Two of these wheels squeeze 1.75 mm filament between them and drive it from both sides. The same part must serve in both places: 10,000 a year for 5,000 extruders.

Measure from the end that rests on the driven shaft's collar. That shaft is 5.02 mm for the first 3.5 mm, then 4.98 mm. The other wheel runs on a 3 x 5 x 9 needle cage, directly on the rollers. The filament crosses at 7.9 mm, and there is room for 9 mm of length.

The driven wheel must turn the other one at equal speed. Their axes are about 9.6 mm apart in work, 9.44 mm with no filament and 10.38 mm when opened, and the drive must stay engaged throughout. One turn should feed about 25 mm. The squeeze is up to 62 N and the push 50 N, in plastics that may be abrasive.

25 mm a turn means an effective diameter of 8 mm. The gripping band is 2.2 mm wide, with 25 wedge teeth 8.16 mm across. A concave groove of 1.8 mm radius takes them down to 8 mm where the filament runs. It is only 0.08 mm deep, so it centres the filament lightly.

At the collar end, 16 teeth of module 0.6, 3.2 mm wide, couple the wheels 1:1. Their tips are 10.68 mm across: they still overlap by 0.3 mm when opened, and clear the roots by 0.1 mm when closed.

Between the bands is a 6.8 mm waist, 3.6 mm long, for the hobs to run out. That is tight, and the tool must be chosen for it.

The bore is the needles' outer track, so the wheel is 100Cr6, hardened through and ground. At 5.008 mm it gives the needles play and presses onto the shaft's 5.02 mm seat.

The model, in CadQuery:

```python
"""Feed wheel, with the gripping end on z = 0 and the collar end at z = 9."""

from math import acos, cos, pi, radians, sin, tan
import cadquery as cq

COUPLING = (0.6, 16, -0.1, 0.02)
GRIP = (0.3, 25, 0.1, 0.12)  # wedges that bite the filament, 0.15 thick in the groove and 0.45 at the root
GROOVE_D = 8
WHEEL_BORE = 5.008
FEED_L, BAND_W, WAIST_D, COUPLING_W, GROOVE_R = 9, 2.2, 6.8, 3.2, 1.8


def teeth(z, module, count, shift, thinning):
    """Outline at height z of a 20 degree involute spur gear with a tooth on +X."""
    pitch, pressure = module * count / 2, radians(20)
    base, tip, root = pitch * cos(pressure), pitch + module * (1 + shift), pitch - module * (1.25 - shift)
    half = (module * (pi / 2 + 2 * shift * tan(pressure)) - thinning) / (2 * pitch) + tan(pressure) - pressure
    middle = 0.6 * base + 0.4 * tip

    def polar(r, angle):
        return r * cos(angle), r * sin(angle)

    def flank(r, side, turn):
        roll = acos(min(base / r, 1))
        return polar(r, turn + side * (half - tan(roll) + roll))

    outline = cq.Workplane("XY", origin=(0, 0, z)).moveTo(*flank(root, -1, 0))
    for k in range(count):
        turn, following = 2 * pi * k / count, 2 * pi * (k + 1) / count
        outline = (
            outline.lineTo(*flank(base, -1, turn))
            .threePointArc(flank(middle, -1, turn), flank(tip, -1, turn))
            .threePointArc(polar(tip, turn), flank(tip, 1, turn))
            .threePointArc(flank(middle, 1, turn), flank(base, 1, turn))
            .lineTo(*flank(root, 1, turn))
            .threePointArc(polar(root, turn + pi / count), flank(root, -1, following))
        )
    return outline.close()


# concave groove across the gripping teeth
groove = (
    cq.Workplane("XZ", origin=(0, 0, BAND_W / 2))
    .moveTo(GROOVE_D / 2 + GROOVE_R, 0)
    .circle(GROOVE_R)
    .revolve(360, (0, 0), (0, 1))
)

wheel = (
    teeth(0, *GRIP)
    .extrude(BAND_W)
    .union(cq.Workplane("XY").circle(WAIST_D / 2).extrude(FEED_L))
    .union(teeth(FEED_L - COUPLING_W, *COUPLING).extrude(COUPLING_W))
    .cut(groove)
    .faces(">Z")
    .workplane(origin=(0, 0, 0))
    .hole(WHEEL_BORE)
)

result = wheel
```
